Eight dispensing tips at 9 mm pitch sit in a loose tip block, which the user clips into this bracket on a lifting arm. The datum is the front lower edge of the arm's left face. The row of tips lies 11 mm to the left of that face, with its middle 45.3 mm to the rear. The block needs a pocket of 13 x 67 mm with its floor 4 mm above the datum, and is held by an M4 ball plunger, 9 mm long, at each end, 4.7 mm above the floor. M3 screws come through the arm 17 and 83 mm to the rear, 6 mm up. A second bracket is screwed to the left side, 22 mm from the arm, by M3 screws 8 and 87 mm to the rear and 4 mm up. Its front plate reaches across this part's front end to the arm, with its back 2.3 mm to the rear of the datum. The dispenser's cover stands behind this part's left third, 91.6 mm to the rear at the closest. The rest faces the cover's opening for the arm, and behind that the arm's lift stands 116.5 mm to the rear. Each plunger presses with up to 9 N. Spilled reagent is normal. One goes into each of 400 dispensers a year.

The tip block must drop in by hand and sit in a repeatable place, and a neighbour hangs on the same part. That suits one solid piece milled from 6061-T6 and anodised.

- **Pocket:** it is 13 x 67 mm, with a 7 x 66 mm slot through the floor for the tips. The floor is 6 mm thick.
- **Guides:** a post at each end leads the block down. The rear one stands 22 mm above the body, the front one 13 mm.
- **Catches:** M4 threads run through both end walls, which are 8.8 and 11.8 mm thick, so the plungers can be set from outside, before the bracket goes on the arm. After that the second bracket's plate covers the front one, and at the rear the lift behind the cover's opening leaves 26 mm, too little for a screwdriver. Flush with the pocket, the front plunger stands 0.25 mm out of its wall, within the 0.7 mm gap to that plate. They press against each other along the block and don't push it sideways.
- **Arm side:** the body's side bears on the arm, and a 3.4 mm thick wall carries that face 7 mm higher. The front screw's thread opens into the pocket, so its screw must end short of it; the rear thread is blind, beyond the pocket.
- **Left side:** two blind M3 threads 7 mm deep carry the second bracket. They lie lower than the plungers and end short of them.

The part in CadQuery (millimetres):

```python
"""First tip bracket, drawn where it sits in the dispenser: the brief's datum lies at (210, 9, 112), x runs to the right, y to the rear and z up."""

import cadquery as cq

LABWARE_AT = (355.5, 58.75)
WELL_PITCH = 4.5  # ANSI/SLAS 4, 384 wells
ARM_X = 210
ARM_Z = 112
TIP_X = 199  # the cassette's row of eight tips at 9 mm pitch
TIP_Y = LABWARE_AT[1] - WELL_PITCH  # the middle of every row of tips
TIP_SEAT, TIP_SEAT_Z, TIP_CATCH_Z = (13, 67), 116, 120.7  # the pocket of a cassette's tip block
PITCH = {3: 0.5}
SEAT_WIDTH = 21.9


def about(middle, size):
    return middle - size / 2, middle + size / 2


def block(x, y, z, r=0):
    """A block between the given limits; r rounds its upright edges."""
    body = cq.Workplane("XY", origin=(x[0], y[0], z[0])).box(
        x[1] - x[0], y[1] - y[0], z[1] - z[0], centered=False
    )
    return body.edges("|Z").fillet(r) if r else body


def tapped(point, side, m, depth):
    """A blind thread, its tap drill two pitches deeper. It opens towards +x (side 1) or -x (side -1)."""
    core, floor = m - PITCH[m], depth + 2 * PITCH[m]
    plane = cq.Plane(origin=point, xDir=(0, -side, 0), normal=(0, 0, 1))
    return (
        cq.Workplane(plane)
        .polyline([
            (0, 0),
            (m / 2, 0),
            (m / 2, -depth),
            (core / 2, -depth),
            (core / 2, -floor),
            (0, -floor - 0.3 * core),
        ])
        .close()
        .revolve(360, (0, 0), (0, 1))
    )


# The seat of a cassette's tip block: a pocket with a slot for eight tips, between two guide posts.
low = ARM_Z - 2
bracket = (
    block(about(TIP_X, SEAT_WIDTH), (12, 99.5), (low, 124), 1)
    .union(block(about(TIP_X - 3, 12), (93, 99.5), (124, 146), 1))
    .union(block(about(TIP_X - 3, 12), (13.5, 20.5), (124, 137), 1))
    .cut(block(about(TIP_X - 3, 13), (18, 21.5), (128, 137)))
    .cut(block(about(TIP_X, TIP_SEAT[0]), about(TIP_Y, TIP_SEAT[1]), (TIP_SEAT_Z, 130), 3.2))
    .cut(block(about(TIP_X, 7), about(TIP_Y, 66), (low, TIP_SEAT_Z), 3.2))
)

# A ball plunger at each end snaps into the block.
bracket = bracket.cut(
    cq.Workplane("XZ", origin=(TIP_X, 0, TIP_CATCH_Z)).circle(4 / 2).extrude(-110)
)

# The face against the arm, with its screws
bracket = (
    bracket.union(block((ARM_X - 3.4, ARM_X), (12.5, 99), (low, 131)))
    .cut(cq.Workplane("YZ", origin=(ARM_X, 26, 118)).circle(3 / 2).extrude(-6))
    .cut(tapped((ARM_X, 92, 118), 1, 3, 7))
)

# Side screws
for y in (17, 96):
    bracket = bracket.cut(tapped((TIP_X - SEAT_WIDTH / 2, y, 116), -1, 3, 6.95))

result = bracket
```
